A warehouse robot's welded steel frame has two upright side rails on a floor plate. This part ties the rails together near the rear. Heights are from the floor plate's top, widths from the robot's centre line.

- The rails' inner faces stand 210 mm out on each side; the rails are 137 high.
- Each rail is pushed up with about 4 kN, 40 mm outside its middle, which tips its top inward.
- A gearbox comes down to 65 mm above the floor plate, up to 157 mm from the centre line.
- The battery is held down here by two steel toes, 24 wide and 5 thick, lying on the floor plate 40 mm each side of the centre. They slide 6 mm in from behind.
- Dry indoor use; 300 a year.

The rails tip with 4 kN × 40 mm = 160 N m each, so I want depth at the rails but must stay low under the gearbox. A flat plate on edge does both: 54 mm high in the middle, 11 below the gearbox, with ears rising to 105 at the rails.

The plate is 10 mm S355, laser-cut and welded in, so the ears and notches add only cutting length. Over a toe's notch 48.5 mm of height remain. Bending there is 160,000 / (10 × 48.5² / 6) = 41 MPa, even without help from the floor plate. The ears' corners are rounded to 12 mm, where the section changes.

Two notches in the lower edge, 25.5 wide and 5.5 high, take the battery's toes with 0.5 mm above them. They hold the battery's front down without any screw that a fitter would have to reach.

The part in CadQuery (millimetres):

```python
"""Cross member. Low under the turn gearbox; its ears hold the rails upright against the wheels' overhang, and its notches hold the battery's toes down.

Drawn lying flat: x runs across the robot from its centre line, y is the height above the ground, with the floor plate's top at y = 31, and z is the thickness.
"""

import cadquery as cq

FLOOR_Z = 25
BASE_T = 6
PLATE_T = 10
RAIL_Y = 210
CROSS_TOP = 85
CROSS_EAR = (172, 195, 136)
BASE_Z = FLOOR_Z + BASE_T
FOOT_T = 5
BATTERY_LUG = 24
BATTERY_TOE = (40, 6)
EAR_PITCH = 58


def ears(at, pitch=EAR_PITCH):
    return [(at[0] + s * pitch / 2, at[1]) for s in (-1, 1)]


foot, neck, top = CROSS_EAR
half = [(RAIL_Y, BASE_Z), (RAIL_Y, top), (neck, top), (foot, CROSS_TOP)]
notches = (
    cq.Workplane("XY")
    .pushPoints(ears((0, BASE_Z), 2 * BATTERY_TOE[0]))
    .rect(BATTERY_LUG + 1.5, 2 * FOOT_T + 1)
    .extrude(PLATE_T)
    .edges("|Z")
    .fillet(1)
)
member = (
    cq.Workplane("XY")
    .polyline(half + [(-y, z) for y, z in half[::-1]])
    .close()
    .extrude(PLATE_T)
    .edges("|Z and (not <X) and (not >X)")
    .fillet(12)
    .cut(notches)
)

result = member
```
